- Holds two batteries down in the electrics box of a slope mower.
- Datum: the box's floor, midway between the batteries.
- The pair stands end to end: 302 mm long, 98 mm wide and 95 mm high, 7.2 kg in all.
- Terminals rise from their tops; the nearest edges are 31 mm from the pair's long centre line.
- Low stops on the floor already keep the batteries from sliding across their width.
- Other units stand on the floor from 200 mm out along the length.
- The machine works at 45 degrees and jolts. Allow 3 g upward, about 210 N.
- The cases are plastic and must not be chafed or cracked.
- The batteries must come out upward, quickly. 600 a year.

One strap along the pair's length holds both batteries and takes only two bolts, so they lift out soon after the lid is off.

I bend it from 4 mm S235, 30 mm wide, with four bends. Lying on the centre line it stays 16 mm from the nearest terminal, so it can't easily short one.

Inside, it is 308 mm long and 98 mm high, 3 mm clear of the cases. That gap takes 4.5 mm foam squeezed by a third, which grips without hard edges and makes up for battery tolerances.

The feet end 182 mm out, 18 mm short of the next units. Their 6.6 mm holes for M6 lie 171 mm out, which leaves room for a socket beside the upright. They are drilled after bending, since they start only 6 mm from the bends, which could pull them oval. Each side takes 105 N, about 8 mm from the washer's edge, so the foot bends with only 10.5 MPa. The long top sets the thickness: 210 N spread over its 308 mm bends a strap of 1.5 mm DC01 with about 480 MPa if the corners stay stiff and 720 MPa if they give, while DC01 yields at 280 MPa or less. A 3 g jolt can bow such a strap for good and let the batteries lift where they meet. In 4 mm S235, which yields at 235 MPa, the top sees about 100 MPa at worst. Zinc plating suits the damp box.

The part in OpenSCAD (millimetres):

```openscad
// Battery strap.

$fn = 96;

SIDES = [-1, 1];
CLEAR_M6 = 6.6;
BATTERY = [98, 151, 95];
STRAP_W = 30;
STRAP_T = 4;  // the long top needs the thickness when the batteries jolt upward
STRAP_BOLT_Y = 171;
LINER_GAP = 3;

half = BATTERY[1] + LINER_GAP;
high = BATTERY[2] + LINER_GAP;
foot = STRAP_BOLT_Y + 11;
margin = 20;  // surplus of the profiles past the feet and below them
eps = 0.1;

// Everything below a skin of the sheet that lies d above its underside.
module below(d) {
    top_r = STRAP_T + d;
    foot_r = 2 * STRAP_T - d;
    offset(r = -foot_r) offset(delta = foot_r)
        offset(r = top_r) offset(delta = -top_r) {
            translate([-foot - margin, -margin])
                square([2 * (foot + margin), margin + d]);
            translate([-half - d, -margin])
                square([2 * (half + d), margin + high + d]);
        }
}

// Section of the bent sheet; the inner radius is one thickness.
module folded() {
    intersection() {
        difference() {
            below(STRAP_T);
            below(0);
        }
        translate([-foot, -1])
            square([2 * foot, high + STRAP_T + 2]);
    }
}

module strap() {
    difference() {
        rotate([90, 0, 90])
            linear_extrude(STRAP_W, center = true)
                folded();
        for (s = SIDES)
            translate([0, s * STRAP_BOLT_Y, -eps])
                cylinder(d = CLEAR_M6, h = STRAP_T + 2 * eps);
    }
}

strap();
```
